- Spans the brake and encoders at the rear of a robot's elbow joint. It carries the read head and drive board, and centres a turning cable tube.
- Datum: the rear plate's face, 91.6 mm across, with a 72.96 mm pilot, 1.3 mm high. M2.5 fixing holes lie on an 85 mm circle at 60, 180 and 300°; other screw heads stand there at 25, 145 and 265°.
- Brake: 70 mm across, 17.5 mm high.
- Read head: 72.9 mm across, its back at 28.5 mm; M2 screws on a 67 mm circle at 0, 120 and 240°.
- Tube bearing: 23 mm outside, from 28.5 to 32.5 mm.
- Support ring: plastic, centres the board. Its 21.08 mm spigot presses into this part from 32.7 to 34 mm, where its collar rests.
- Board: underside at 35.5 mm, on 3.5 mm posts; M2.5 screws on a 70 mm circle at 62, 175 and 286°. It sheds up to 8 W into this part through a pad, 28 mm wide and 20 mm deep, at 90°, its middle 29 mm from the axis.
- Leads leave at 90, 215 and 265°.
- The joint slides into a 92 mm bore.
- 1,500 a year.

One part can do all of this if it is shaped like a hat. Pilot bore and bearing seat are then turned on one axis, and aluminium carries the heat.

The 73 mm bore fits the pilot with 0.04 mm play and clears the brake. The wall is 2.5 mm thick and the top 3.5 mm, enough for through threads for board and read head. The bearing presses into a 22.99 mm seat against a 1.5 mm lip, inside a small boss. The lip's 21 mm bore grips the support ring.

Five milled windows, 11 mm wide, let out the leads and clear the other screw heads; one at 265° serves both. They stop under the top, which stays whole beneath the heat pad. About 455 mm² of wall remains, so 8 W over 30 mm costs 8 × 0.03 / (167 × 0.000455) = 3 K if it spreads evenly. It won't, as the pad lies over the 90° window. Through only the two walls beside that window, about 143 mm², it costs 8 × 0.03 / (167 × 0.000143) = 10 K; reckon with that.

The 91.6 mm foot has a 0.8 mm chamfer that leads the joint into its bore.

The model, in CadQuery:

```python
"""Medium drive carrier. The brief's datum, the rear plate's face, lies at z = 99.5; +z runs from it to the board."""

import math
import cadquery as cq

BEARING_FIT = 0.01
LEAD, EDGE = 0.5, 0.3  # lead-in chamfer, broken edge
TUBE_BEARING_WIDTH = 4
BEARING_LIP = 1.5
READER_SCREW = 2
CARRIER = 3.5
CARRIER_FOOT = 2.5
CARRIER_WINDOW = 11
CARRIER_ANGLES, PLATE_SCREW_ANGLES, READER_ANGLES, POST_ANGLES = (60, 180, 300), (25, 145, 265), (0, 120, 240), (62, 175, 286)
MOTOR_PLUG_AT = 90
BRAKE_PLUG_AT = 215
ENCODER_PLUG_AT = 265

tube_bearing_d = 23
carrier_bore, carrier_d = 73, 78
shell_d = 92 - 0.4
rear_circle, rear_screw = 85, 2.5
reader_circle, post_circle = carrier_bore - 6, carrier_bore - 3

z_ledge = 99.5
z_ceiling = 128
z_carrier = z_ceiling + CARRIER
z_boss = z_ceiling + TUBE_BEARING_WIDTH + BEARING_LIP


def at_angles(circle, angles):
    return [(circle / 2 * math.cos(math.radians(a)), circle / 2 * math.sin(math.radians(a))) for a in angles]


def drive_carrier_profile():
    """(radius, z) round the half section."""
    bore, shell, wall = carrier_bore / 2, shell_d / 2, carrier_d / 2
    seat, boss, lip = (tube_bearing_d - BEARING_FIT) / 2, (tube_bearing_d + 4) / 2, (tube_bearing_d - 2) / 2
    foot, z_lip = z_ledge + CARRIER_FOOT, z_boss - BEARING_LIP
    return [
        (bore, z_ledge + EDGE), (bore + EDGE, z_ledge),
        (shell - EDGE, z_ledge), (shell, z_ledge + EDGE),
        (shell, foot - LEAD - EDGE), (shell - LEAD - EDGE, foot),
        (wall, foot),
        (wall, z_carrier - LEAD), (wall - LEAD, z_carrier),
        (boss, z_carrier),
        (boss, z_boss - EDGE), (boss - EDGE, z_boss),
        (lip + EDGE, z_boss), (lip, z_boss - EDGE),
        (lip, z_lip), (seat, z_lip),
        (seat, z_ceiling + EDGE), (seat + EDGE, z_ceiling),
        (bore, z_ceiling),
    ]


part = cq.Workplane("XZ").polyline(drive_carrier_profile()).close().revolve(360, (0, 0, 0), (0, 1, 0))

# For the leads of motor, brake and encoders, and for the rear plate's screws.
window = (
    cq.Workplane("XY", origin=(0, 0, z_ledge))
    .center(carrier_bore / 2 - 1 + 10, 0)
    .slot2D(20 + CARRIER_WINDOW, CARRIER_WINDOW)
    .extrude(z_ceiling - z_ledge)
)
for angle in sorted({MOTOR_PLUG_AT, BRAKE_PLUG_AT, ENCODER_PLUG_AT, *PLATE_SCREW_ANGLES}):
    part = part.cut(window.rotate((0, 0, 0), (0, 0, 1), angle))

carrier_screws = (
    cq.Workplane("XY", origin=(0, 0, z_ledge))
    .pushPoints(at_angles(rear_circle, CARRIER_ANGLES))
    .circle((rear_screw + 0.2) / 2)
    .extrude(CARRIER_FOOT)
)
board_screws = (
    cq.Workplane("XY", origin=(0, 0, z_ceiling))
    .pushPoints(at_angles(post_circle, POST_ANGLES))
    .circle(rear_screw / 2)
    .extrude(CARRIER)
)
reader_screws = (
    cq.Workplane("XY", origin=(0, 0, z_ceiling))
    .pushPoints(at_angles(reader_circle, READER_ANGLES))
    .circle(READER_SCREW / 2)
    .extrude(CARRIER)
)

result = part.cut(carrier_screws).cut(board_screws).cut(reader_screws)
```
